- Carries the rotor of a small drone motor and centres its propeller. Heights are in mm above the arm that the motor stands on.
- Bearings: two, 3 mm bore, at 0.4 to 3.4 and 5.4 to 8.4. A 0.5 mm washer lies below the lower one and another above the upper one.
- Rotor hub: 2.00 mm bore, from 8.9 to 12.2, pressed on from above.
- Propeller: 1.5 mm bore in a 7.1 mm hub that sits at 12.2.
- A standard 0.6 mm retaining clip for a 2.3 mm groove holds the rotor down, with 0.1 mm of end play. The arm has a 7.5 mm hole, 4 mm deep, below it.
- 30,000 rpm, with 9.4 N of lift pulling upward. Drive torque goes from rotor hub to propeller through screws, not through this part.
- 8,000 a year; dust and damp air.

No torque passes through, so the shaft needs accuracy and a hard surface more than bulk. Stainless 420 resists damp and can be hardened. It is turned, hardened, then ground.

The bearing length is 2.99 mm across, a close slip fit in both rings. At 8.9 mm it steps down to 2.02 mm for the hub: 0.02 mm of press over 2.8 mm of length, with the step as a stop. A short cone then leads to the 1.5 mm pilot, which stands 4.5 mm above the propeller's seat and so ends inside its hub.

The clip's groove is 0.65 mm wide, with its upper face at -0.15 and its lower face at -0.8. Under lift the 0.6 mm clip rests on the lower face, so its top lies at -0.2, and the washer's underside is at -0.1: the shaft has the 0.1 mm of end play it needs. The lower face sets this, so the groove's 0.05 mm of spare width lies above the clip; below it, the spare width would add to the play and make it 0.15 mm. Below the groove, 1 mm of full shaft takes the lift: 9.4 N over π × 2.3 × 1 mm is 1.3 MPa in shear. The end lies at -1.8, well inside the arm's hole.

The part in CadQuery (millimetres):

```python
"""Shaft."""

import cadquery as cq

STATOR_Z = 4.4
LAMINATIONS = 20
LAMINATION_T = 0.2
STATOR_TOP = STATOR_Z + LAMINATIONS * LAMINATION_T
LOWER_BEARING_Z = 0.4
SHIM_T, END_PLAY = 0.5, 0.1
BELL_Z = STATOR_TOP + SHIM_T
BELL_TOP = 12.2
SHAFT_PRESS = 0.02
SHAFT_D, SHAFT_SEAT_D, PILOT_D, PILOT_L = 2.99, 2, 1.5, 4.5
CLIP_GROOVE = 2.3
CLIP_T = 0.6
SHAFT_TAIL = 1
CLIP_TOP = LOWER_BEARING_Z - SHIM_T - END_PLAY
GROOVE_TOP = CLIP_TOP + 0.05  # the spare width lies above the clip, which lift holds on the lower face
SHAFT_END = CLIP_TOP - CLIP_T - SHAFT_TAIL


def half_section(points):
    """(radius, height) points, to be revolved about z."""
    return cq.Workplane("XZ").polyline(points).close()


r, seat, pilot, groove = SHAFT_D / 2, (SHAFT_SEAT_D + SHAFT_PRESS) / 2, PILOT_D / 2, CLIP_GROOVE / 2
top, low = BELL_TOP + PILOT_L, SHAFT_END + SHAFT_TAIL
shaft = half_section([
    (0, SHAFT_END), (r - 0.3, SHAFT_END), (r, SHAFT_END + 0.3), (r, low), (groove, low), (groove, GROOVE_TOP),
    (r, GROOVE_TOP), (r, BELL_Z), (seat, BELL_Z), (seat, BELL_TOP - 0.5), (pilot, BELL_TOP - 0.1),
    (pilot, top - 0.2), (pilot - 0.2, top), (0, top),
]).revolve(360, (0, 0, 0), (0, 1, 0))

result = shaft
```
